- Joins one arm of a quadcopter to the two plates of its body.
- Datum: where the arm's axis crosses its flange face; x outward and level, z up. The arm rises 4.5 degrees.
- Floor plate at z = -19: 7.1 mm hole at x = -16, 4.5 mm holes at x = -16, y = ±12, and a 5.5 mm hole at x = -6 for an M5 pin screw that enters the tube from below.
- Top plate at z = 22: 7.1 mm hole at x = -12.5, for an M4 stud.
- Arm flange, square to the arm: pilot 27.96 mm across and 2.5 mm long; 3.4 mm holes at ±12 across and ±14.5 up.
- The arm's 25 mm tube reaches 12 mm behind the face. Three leads, up to 3.2 mm thick, pass from it into the body.
- Side walls end 17.7 mm either side of the axis.
- Load: 40 N upward, 339 mm out from the face.
- 400 a year.

The arm brings 40 x 339 = 13,600 N mm to the face. Over the flange's 29 mm screw pitch that is about 230 N a screw, which M3 threads 7 mm deep in 6061 hold. The block is milled, since its accurate bores lean against its base.

- It is 41 mm high and so sets the plates' distance. It is 35 mm wide, to fit between the walls.
- The front is cut back by 4.5 degrees, so arm and flange stay square to each other.
- A 28 mm bore centres the flange. It is 2.8 mm deep, 0.3 mm more than the pilot, so the flange seats on its face.
- Behind it, a 25.2 mm seat takes the tube, and a 20 mm bore lets the leads through.
- A 6.9 mm spigot at top and bottom passes the arm's moment to the plates as push and pull. The M4 screws clamp, and carry only the 40 N of lift.

CAD program (FreeCAD, mm):

```python
"""Corner block. Its front leans back by the arms' rise; the leads pass through the tube's seat."""

import FreeCAD as App
import Part
from FreeCAD import Vector

PITCH = {3: 0.5, 4: 0.7, 5: 0.8, 6: 1.0}
LEAD_IN = 0.4
BODY_H = 45
BODY_Z = 396
PLATE = 2
FLOOR_Z = BODY_Z + PLATE
BAY_H = BODY_H - 2 * PLATE
STUD_R = 154
SPIGOT_D = 6.9
SPIGOT_H = 1.8
ARM_ROOT = 166.5
ARM_Z = 417
DIHEDRAL = 4.5
ARM_D = 25
BLOCK_W, BLOCK_BACK, BLOCK_FRONT, BLOCK_CORNER = 35, -21.5, 1.5, 3
BLOCK_SEAT, BLOCK_SEAT_D, BLOCK_BORE, BLOCK_TAP, STUD_TAP = 12, ARM_D + 0.2, 20, 8, 8.5
BLOCK_SCREW_X, BLOCK_PIN_X = -16, -6
BLOCK_SCREWS = [(BLOCK_SCREW_X, y) for y in (12, -12)]
PILOT_D = 28
PILOT_SEAT = 2.8
FLANGE_SCREWS = [(y, z) for y in (-12, 12) for z in (-14.5, 14.5)]
PIN_THREAD = 5
UP, DOWN = Vector(0, 0, 1), Vector(0, 0, -1)


def holes(shape, points, way, d, depth, lead_in=0):
    """Holes that run into the shape from each point, against way."""
    for point in points:
        shape = shape.cut(Part.makeCylinder(d / 2, depth, point, -way))
        if lead_in:
            shape = shape.cut(Part.makeCone(d / 2 + lead_in, d / 2, lead_in, point, -way))
    return shape


def tapped(shape, points, way, d, depth):
    """Blind threads, with the tap drill's run-out under them."""
    shape = holes(shape, points, way, d, depth)
    return holes(shape, points, way, d - PITCH[d], depth + 2 * PITCH[d])


RISE = App.Rotation(Vector(0, 1, 0), -DIHEDRAL)
BLOCK_BOTTOM = FLOOR_Z - ARM_Z
SPIGOT_TOP = Vector(STUD_R - ARM_ROOT, 0, BLOCK_BOTTOM + BAY_H + SPIGOT_H)
SPIGOT_BOTTOM = Vector(BLOCK_SCREW_X, 0, BLOCK_BOTTOM - SPIGOT_H)

origin = Vector(0, 0, 0)
front = RISE.multVec(Vector(1, 0, 0))

block = Part.makeBox(BLOCK_FRONT - BLOCK_BACK, BLOCK_W, BAY_H, Vector(BLOCK_BACK, -BLOCK_W / 2, BLOCK_BOTTOM))
uprights = [e for e in block.Edges if e.BoundBox.ZLength > BAY_H / 2]
block = block.makeFillet(BLOCK_CORNER, uprights)

ahead = Part.makeBox(50, 100, 100, Vector(0, -50, -50))
ahead.Placement = App.Placement(origin, RISE).multiply(ahead.Placement)
block = block.cut(ahead)

block = block.fuse([
    Part.makeCylinder(SPIGOT_D / 2, SPIGOT_H, SPIGOT_TOP, DOWN),
    Part.makeCylinder(SPIGOT_D / 2, SPIGOT_H, SPIGOT_BOTTOM, UP),
]).removeSplitter()
ends = [e for e in block.Edges
        if min(abs(e.CenterOfMass.z - SPIGOT_TOP.z), abs(e.CenterOfMass.z - SPIGOT_BOTTOM.z)) < 1e-4]
block = block.makeChamfer(LEAD_IN, ends)

block = holes(block, [origin], front, PILOT_D, PILOT_SEAT, LEAD_IN)
block = holes(block, [origin], front, BLOCK_SEAT_D, BLOCK_SEAT)
block = holes(block, [origin], front, BLOCK_BORE, 30)
block = tapped(block, [RISE.multVec(Vector(0, y, z)) for y, z in FLANGE_SCREWS], front, 3, BLOCK_TAP - 1)
block = tapped(block, [SPIGOT_TOP], UP, 4, STUD_TAP)
block = tapped(block, [Vector(x, y, BLOCK_BOTTOM) for x, y in BLOCK_SCREWS], DOWN, 4, BLOCK_TAP + 1)
block = holes(block, [Vector(BLOCK_PIN_X, 0, BLOCK_BOTTOM)], DOWN, PIN_THREAD, BLOCK_TAP)

result = block.removeSplitter()
Part.show(result)
```
